Two sealed ball bearings, 30 × 42 × 7 mm, carry a robot's wrist, and they mustn't have any play. Their outer rings are pressed in against a fixed land, 2.5 mm long with a 38 mm bore. The inner rings, 34 mm outside, slide on a 29.99 mm shaft and are clamped together from above. Design what stands between the inner rings.

When the rings are drawn together, the pair's own axial play is used up, and a further 0.03 mm should remain as preload. The play is about 0.1 mm, but it differs from pair to pair and is measured after pressing. The clamp can press with up to 8 kN. One in each robot makes 400 a year. The piece turns with the shaft and is shielded from dirt.

The length sets the preload. It has to be the 2.5 mm land less 0.1 mm of play and 0.03 mm of preload, so 2.37 mm. As play varies, the ring is turned from 6061 tube and its last facing cut is offset to the length measured on its own pair. A lathe makes that easy and keeps both faces parallel.

The outside is 34 mm, the same as the inner rings, so it backs them fully and stays 2 mm clear of the fixed land. The bore is 30.1 mm, which slides over the shaft without locating on it. The outer edges are chamfered 0.25 mm.

The end face is then about 170 mm². At 8 kN it sees 47 MPa, far below the yield of 6061-T6. The ring shortens by 47 / 69,000 × 2.37 = 0.002 mm, little beside the 0.03 mm of preload, so steel isn't needed.

The part in build123d (millimetres):

```python
"""Wrist spacer."""

from build123d import *

WRIST_BEARING = (30, 42, 7)
WRIST_SPACER = 2.5
AXIAL_PLAY = 0.1
PRELOAD = 0.03
RING_SHIFT = (AXIAL_PLAY + PRELOAD) / 2  # so each inner ring stands nearer the land than its outer ring


def turned(outline):
    """Revolves an outline of diameters and heights about z."""
    with BuildSketch(Plane.XZ) as section:
        Polygon(*[(d / 2, z) for d, z in outline], align=None)
    revolve(section.sketch, Axis.Z)


def ring_shoulders(bearing):
    """The diameters at which a bearing's inner ring ends and its outer ring's shoulder begins."""
    bore, outside, _ = bearing
    return bore + round((outside - bore) * 0.3), outside - round((outside - bore) * 0.3)


def spacer_outline(bearing, land):
    """Between the inner rings, which are drawn toward each other until the pair has no play and is preloaded."""
    outside, inside, height = ring_shoulders(bearing)[0], bearing[0] + 0.1, round(land - 2 * RING_SHIFT, 2)
    return [(inside, 0), (outside - 0.5, 0), (outside, 0.25), (outside, height - 0.25), (outside - 0.5, height), (inside, height)]


bearing = WRIST_BEARING
land = WRIST_SPACER

with BuildPart() as spacer:
    turned(spacer_outline(bearing, land))

result = spacer.part
```
